A lead screw moves a small stage in vacuum, and this nut passes its thrust to the moving carrier.

- Screw: stainless, M3 × 0.5, level, running dry on a solid film; its axis is 2.7 mm above the carrier's underside.
- Carrier: 7 mm thick there, with an upright slot right through it, 5.0 mm along the screw and 5.6 mm across, and a 3.8 mm clearance hole for the screw.
- The screw's height and line may differ from the carrier's by a few tenths of a millimetre; the nut must not bend the screw.
- Lost motion between nut and carrier: under 0.05 mm.
- Thrust: 30 N in work, 40 N when the motor stalls.
- Temperature: down to -80 °C.
- Quantity: one a year.

A nut screwed fast to the carrier would force the screw into line with it. This one is an upright barrel that the screw crosses, so it can turn, rise and slide across in its slot while thrust goes straight into the slot's walls.

The barrel is 4.97 mm across, which leaves 0.03 mm of play along the screw and 0.63 mm of float across it. Within that float the screw can rock the barrel by about 9° when it reverses, which costs another 0.5 × 9/360 = 0.013 mm. Lost motion is then 0.043 mm in all, under the 0.05 mm allowed but with only 0.007 mm to spare, so the barrel is turned to suit the measured slot. It is 7 mm high, flush with the carrier on both sides, and the screw itself keeps it from dropping out. Small chamfers help it into the slot.

The thread runs through the full diameter, about ten pitches. Counting only six, 40 N presses with 40/(π × 2.675 × 0.27 × 6) = 2.9 MPa, light for bronze on dry-filmed steel. About 1 mm of wall stands on each side of the thread.

Phosphor bronze will not gall on stainless. The barrel is turned from bar, and the cross thread is tapped in a jig.

The model, in CadQuery:

```python
"""X nut. Its origin is on the screw's axis, which runs along x, 2.7 above the carrier's underside.

WING_Z, the carrier's top, and X_SCREW_Z count from 3 below that underside.
"""

import cadquery as cq

LEAD_IN = 0.4
WING_Z = 10
LEAD_D = 3
X_SCREW_Z = 5.7
X_NUT_D = 5
NUT_PLAY = 0.03


def turned(profile):
    """A body of revolution about z from (radius, z) corners."""
    return cq.Workplane("XZ").polyline(profile).close().revolve(360, (0, 0, 0), (0, 1, 0))


d = X_NUT_D
top = WING_Z - X_SCREW_Z

r = (d - NUT_PLAY) / 2
nut = turned([(0, -2.7), (r - 0.3, -2.7), (r, -2.4), (r, top - LEAD_IN), (r - LEAD_IN, top), (0, top)])
bore = cq.Workplane("YZ").circle(LEAD_D / 2).extrude(d / 2, both=True)

result = nut.cut(bore)
```
